- A mobile robot's rear bumper sits on a 2 mm aluminium rail that hangs 102 mm below the chassis. The rail is bolted up only within 140 mm of the middle. This part backs it further out, at four places.
- Datum: the rail's inner face, and the underside of the chassis's rear tube.
- The steel tube is 30 mm square with 3 mm corner radii. It lies 7 to 37 mm ahead of the rail's inner face.
- Two places are straight, 266.5 mm either side of the middle. Two are in the rail's rounded corners, inner radius 38, turned 65 degrees about the corner's centre.
- The rail goes on after the chassis is painted, and comes off for repair.
- Load: 600 N forward, 48 mm below the tube, if the robot backs into a wall at full drive torque.
- 160 a year.

The rail only needs something stiff close behind it, so I use a flat gusset, laser cut from 3 mm S235 and welded on edge under the tube. It needs no bend and no screw.

It is 36.5 mm long at the top, tapers to 10 at the tip and reaches 96 mm down, which ends it 6 mm above the rail's lower edge. The taper follows the bending moment, which is greatest at the weld. There 600 N × 48 mm makes 28.8 N m. On the tube's 24 mm of flat underside a 3 mm plate has 288 mm³, so it sees 100 MPa.

Its rear edge stands 0.5 mm clear of the rail. The rail slides past it, and touches it only when pushed. In the corners the same edge points outward from the corner's centre and stands at 37.5 mm, inside the 38 mm radius, so one shape fits all four places.

The model, in FreeCAD:

```python
"""Bumper stay, in the robot's coordinates: X points forward, Z up from the floor. The rail's inner face lies at x = -402 and the tube's underside at z = 140; the plate is centred on y = 0."""

import FreeCAD as App
import Part
from FreeCAD import Vector

REAR = -404
SKIN = 2
RAIL_Z = 38
AXLE_X = 66
TUBE = 30
FRAME_Z = 155
FRAME_LOW = FRAME_Z - TUBE / 2
END_TUBE = 446
STAY_T = 3
STAY_TIP = 10

back, low = REAR + SKIN + 0.5, RAIL_Z + 6

# Corners (x, z, radius)
corners = [
    (back, FRAME_LOW, 2),
    (back, low, 2),
    (back + STAY_TIP, low, 4),
    (AXLE_X - END_TUBE + TUBE / 2, FRAME_LOW, 0),
]

points = [Vector(x, -STAY_T / 2, z) for x, z, r in corners]
face = Part.Face(Part.makePolygon(points + points[:1]))
part = face.extrude(Vector(0, STAY_T, 0))

for x, z, r in corners:
    if r:
        middle = Vector(x, 0, z)
        edges = [e for e in part.Edges if e.CenterOfMass.distanceToPoint(middle) < 0.01]
        part = part.makeFillet(r, edges)

result = part
Part.show(result)
```
